This deck carries a drone's sensing equipment and comes off the craft with it. All positions are from the craft's centre, x right and y ahead, in mm. Hangers above hold it by M3 screws at x = ±68.5 and ±86.5, y = ±45. A camera mount of 0.4 kg hangs from M3 posts at (±27, ±27), and a further 0.1 kg sensor from a 30.5 mm square of M3 holes about (-68, 4). Taped on are a computer of 80 x 44 mm on top at (0, 54), a bare circuit board of 46 x 24 mm below at (0, -40), and a range finder of 44 x 20 mm below at (80, -3). Leads pass up through the middle and the computer needs air. Landings reach three times gravity; the legs leave 230 mm of width. Twenty a year.

At three times gravity the camera mount pulls about 12 N, spread over four posts near the middle. A 2 mm sheet of phenolic laminate is light, and it insulates the bare circuit board taped to it, which aluminium would not. A router cuts outline, windows and holes together.

The main rectangle is 182 x 108 mm, so the hanger screws sit just inside its edges. A tab 80 mm wide carries the computer forward to y = 70 mm, and the rest of the deck stays short.

Windows take out sheet that the units can spare. The middle one, 60 x 38 mm, passes the leads. One of 56 x 22 mm under the computer lets air reach its underside. Three more lighten the sides and leave a solid strip for the range finder. A 22 mm square window lies inside the spare sensor's four holes.

All screw holes are 3.2 mm, and 4 mm fillets ease the corners where the tab begins.

The part in FreeCAD (millimetres):

```python
"""Payload deck."""

import FreeCAD as App
import Part
from FreeCAD import Vector

PLATE_T = 2
M3_CLEAR = 3.2
RAIL_X = 77.5
HANGER_SCREW_X = 9
PAYLOAD_Y = 45
PAYLOAD_DECK = (182, 108)
COMPUTER = (80, 44, 20)
COMPUTER_Y = 54
SEAT_AT = (-68, 4)
SEAT_PITCH = 30.5
MOUNT_POST_PITCH = 54


def corners(x, y):
    return [(x, y), (-x, y), (-x, -y), (x, -y)]


DROP_HOLES = [(x + s * HANGER_SCREW_X, y) for x, y in corners(RAIL_X, PAYLOAD_Y) for s in (1, -1)]
MOUNT_HOLES = corners(MOUNT_POST_PITCH / 2, MOUNT_POST_PITCH / 2)
SEAT_HOLES = [(SEAT_AT[0] + x, SEAT_AT[1] + y) for x, y in corners(SEAT_PITCH / 2, SEAT_PITCH / 2)]


def rounded_plate(x, y, w, h, r):
    """Plate with round corners, centred on (x, y)."""
    box = Part.makeBox(w, h, PLATE_T, Vector(x - w / 2, y - h / 2, 0))
    return box.makeFillet(r, [e for e in box.Edges if e.BoundBox.ZLength > PLATE_T / 2])


def pierce(points, d):
    """Cutters for round holes."""
    return [Part.makeCylinder(d / 2, PLATE_T, Vector(x, y, 0)) for x, y in points]


def window(points, w, h, r=5):
    """Cutters for windows with round corners."""
    return [rounded_plate(x, y, w, h, r) for x, y in points]


def make_payload_deck():
    deck = rounded_plate(0, 0, *PAYLOAD_DECK, 8)
    deck = deck.fuse(rounded_plate(0, COMPUTER_Y, COMPUTER[0], 32, 6)).removeSplitter()

    # inner corners where the computer's tab meets the deck
    inner = [
        e for e in deck.Edges
        if abs(abs(e.CenterOfMass.x) - COMPUTER[0] / 2) < 0.001
        and abs(e.CenterOfMass.y - PAYLOAD_DECK[1] / 2) < 0.001
    ]
    deck = deck.makeFillet(4, inner)

    cutters = window([(0, 0)], 60, 38)
    cutters += window([(60, -27), (-60, -27)], 42, 18)
    cutters += window([(62, 23)], 38, 22)
    cutters += window([SEAT_AT], 22, 22)
    cutters += window([(0, 50)], 56, 22)
    cutters += pierce(MOUNT_HOLES + DROP_HOLES + SEAT_HOLES, M3_CLEAR)
    return deck.cut(cutters)


result = make_payload_deck()
Part.show(result)
```
